By turning this screw, an operator pushes a small slide through 12.5 mm and sets it to 10 µm. The datum is the inner face of a bronze nut, 5 mm long, threaded 3/16-80. The screw's tip bears on a 3 mm steel ball in the slide, from 2 to 14.5 mm ahead of that face, and a spring holds the ball on it with 9 to 17 N. The slide's own stop is only 0.5 mm beyond the far end. Ahead of the nut is a 7 mm bore, and behind it a 5.6 mm hole to the block's rear face, 7 mm back. A 17 mm knob with a 4 mm bore, 4.5 mm deep, goes on the outer end and needs room for fingers. The screw must not come out of the nut, nor a forced knob crush the ball. 360 a year.

One turn moves the slide 0.3175 mm, so 10 µm is 11° of knob.

Both ends of the travel are stopped on the nut itself. A 5.4 mm shank begins 19.5 mm from the tip, which is 14.5 mm of reach plus the 5 mm nut, so it meets the nut before the slide meets its stop, and a forced knob spares the ball. An E-clip in a 2.3 mm groove, its back 2 mm from the tip, meets the nut's inner face and keeps the screw in.

The shank runs to 28.5 mm, so the knob stays 7 mm off the block. A knurled 4 mm spigot is pressed into it. A relief 1.2 mm wide ends the thread before the shank.

The ball under 17 N presses on a flat with a peak of about 2.6 GPa, which would dent soft steel. I therefore turn the screw from 420 stainless, harden its tip and grind it flat.

The model, in CadQuery:

```python
"""Lead screw."""

import cadquery as cq

RUN = 0.03  # off a running shaft
PRESS = 0.02  # on a pressed shaft
E_CLIP_GROOVE_D, E_CLIP_GROOVE_W = 2.3, 0.65  # DIN 6799
E_CLIP_T = 0.6
SEAT_KNURL = (0.08, 0.5)
TRAVEL = 12.5
SCREW_D = 4.76
SHORT_SCREW_L = 28.5
SPIGOT, SPIGOT_RIDGES = (4, 4), 10  # in the knob
NOSE_D, NOSE_LAND = 4, 0.4  # the nose is hardened and its tip ground flat; the land lies behind the clip
NUT_L = 5
NUT_SUNK = 3
SHANK_D = 5.4
THREAD_RELIEF = (4.3, 1.2)
BALL_PROUD = 1
CLIP_AT = NUT_SUNK - BALL_PROUD
SHORT_THREAD = CLIP_AT + NOSE_LAND, CLIP_AT + NUT_L + TRAVEL


def knurl(d, zs, count, depth=0.3, width=0.6):
    """The grooves of a straight knurl about z."""
    groove = (
        cq.Workplane("XY")
        .polyline([(-depth, 0), (0, -width / 2), (depth, 0), (0, width / 2)])
        .close()
        .extrude(zs[1] - zs[0])
        .val()
    )
    return (
        cq.Workplane("XY", origin=(0, 0, zs[0]))
        .polarArray(d / 2, 0, 360, count)
        .eachpoint(lambda loc: groove.moved(loc))
    )


def clip_groove():
    return CLIP_AT - E_CLIP_T, CLIP_AT - E_CLIP_T + E_CLIP_GROOVE_W


def thread_relief(span):
    return span[1] - THREAD_RELIEF[1], span[1]


def lead_screw(length, span):
    """3/16-80 UNS, from its flat tip; the knob is pressed onto the knurled spigot."""
    r, nose, spigot, end = SCREW_D / 2, (NOSE_D - RUN) / 2, (SPIGOT[0] + PRESS) / 2, length + SPIGOT[1]
    nose_l, (near, far) = span[0], clip_groove()
    root, plain, (thread_end, shoulder) = THREAD_RELIEF[0] / 2, SHANK_D / 2, thread_relief(span)
    profile = [
        (0, 0), (nose - 0.2, 0), (nose, 0.2),
        (nose, near), (E_CLIP_GROOVE_D / 2, near), (E_CLIP_GROOVE_D / 2, far), (nose, far),
        (nose, nose_l), (r, nose_l + r - nose), (r, thread_end), (root, thread_end), (root, shoulder),
        (plain, shoulder), (plain, length), (spigot, length), (spigot, end - 0.5), (spigot - 0.2, end), (0, end),
    ]
    return (
        cq.Workplane("XZ")
        .polyline(profile)
        .close()
        .revolve(360, (0, 0, 0), (0, 1, 0))
        .cut(knurl(2 * spigot, (length + 0.5, end), SPIGOT_RIDGES, *SEAT_KNURL))
    )


result = lead_screw(SHORT_SCREW_L, SHORT_THREAD)
```
